In an oil damper this piston sinks 25.6 mm under 100 N: slowly for the first 11 mm, while a needle in its hollow rod meters the oil, then fast. The honed bore is 40 mm, widening to 42 mm from 9.4 mm below the piston's resting lower face. An M8 screw with a 10 mm neck clamps the piston against the 14 mm rod, over a length of 22 mm; a spring, 28 mm outside and 24.4 mm inside, presses on its top, and a sprung brass disc, 26 mm across with a 10.2 mm hole, lies against its lower face as a one-way valve. On the way up, in 2 s, oil must pass freely; the damper holds thin mineral oil, and 1,000 are made a year.

The fit in the bore has to leak less than the needle passes, so the piston is turned to 39.96 mm, with three lands and two oil grooves. Free-cutting steel serves, since it always runs in oil at 100 N / 1257 mm² = 0.08 MPa.

Four 3 mm ports on a 10 mm radius miss rod and spring and lie under the disc. The lower face is lapped, so the disc seals it going down. Going up, 32 cm³ in 2 s passes them at about 0.6 m/s.

The change of speed is a 2.8 mm hole from one port to the rim. Its lower edge is 1.6 mm above the face, so it reaches the wide bore after 1.6 + 9.4 = 11 mm.

The piston is 24 mm high. At the end of the stroke 7.8 mm of it is still in the narrow bore, so the top land keeps guiding. A 2 mm recess centres the spring and leaves the 22 mm to be clamped.

The model, in build123d:

```python
"""Dashpot piston. The bore covers its bypass hole for the first 11 mm of the way down; then the hole opens, and the rest of the stroke is quick."""

from build123d import *

RUN = 0.04
FLOAT = 0.2
BREAK = 0.5
POT_BORE = 40
POT_TOP_Z = 201
PISTON_PORTS = 4
CAP_THREAD = 10
PISTON_Z, PISTON_H, SPRING_SEAT, PORT_D, PORT_R = 126, 24, 2, 3, 10
BYPASS_D = 2.8
BYPASS_H = 3
VALVE_M = 8
POT_SPRING = (28, 1.8, POT_TOP_Z - CAP_THREAD - PISTON_Z - PISTON_H + 2 * SPRING_SEAT)  # outside, wire, fitted
DOWN = (0, 0, -1)
RIGHT = (1, 0, 0)
ON_BASE = (Align.CENTER, Align.CENTER, Align.MIN)


def aim(at, way):
    """A place whose z points the given way."""
    return Plane(at, z_dir=way).location


def outline(corners, plane=Plane.XY):
    """A closed sketch through (u, v) or (u, v, corner radius)."""
    with BuildSketch(plane) as sketch:
        points = [tuple(c)[:2] for c in corners]
        area = sum(a[0] * b[1] - b[0] * a[1] for a, b in zip(points, points[1:] + points[:1]))
        Polygon(*(points if area > 0 else points[::-1]), align=None)
        for u, v, *radius in corners:
            if radius and radius[0]:
                fillet(sketch.vertices().sort_by_distance((u, v, 0))[0], radius[0])
    return sketch.sketch


def turn(corners, mode=Mode.ADD):
    """Revolves a half section of (radius, z) about z."""
    revolve(outline(corners, Plane.XZ), Axis.Z, mode=mode)


def turn_steps(*steps, z=0, bore=0, edge=BREAK):
    """A turned body of (diameter, length) steps from z upward, with its outer corners chamfered."""
    corners = [(bore / 2, z)]
    for k, (d, length) in enumerate(steps):
        below, above = steps[k - 1][0] if k else bore, steps[k + 1][0] if k + 1 < len(steps) else bore
        first, last = min(edge, (d - below) / 5), min(edge, (d - above) / 5)
        corners += [(d / 2 - first, z), (d / 2, z + first)] if first > 0 else [(d / 2, z)]
        z += length
        corners += [(d / 2, z - last), (d / 2 - last, z)] if last > 0 else [(d / 2, z)]
    turn([*corners, (bore / 2, z)])


def drill(d, at, way, depth):
    """At one place, or at a list of them."""
    with Locations(*(aim(p, way) for p in (at if isinstance(at, list) else [at]))):
        Cylinder(d / 2, depth, align=ON_BASE, mode=Mode.SUBTRACT)


with BuildPart() as piston:
    land, groove = (POT_BORE - RUN, (PISTON_H - 4) / 3), (POT_BORE - 2, 2)
    turn_steps(land, groove, land, groove, land, bore=VALVE_M + FLOAT, edge=0.3)
    drill(POT_SPRING[0] + 1, (0, 0, PISTON_H), DOWN, SPRING_SEAT)
    with PolarLocations(PORT_R, PISTON_PORTS):
        Hole(PORT_D / 2)
    drill(BYPASS_D, (PORT_R, 0, BYPASS_H), RIGHT, POT_BORE / 2)

result = piston.part
```
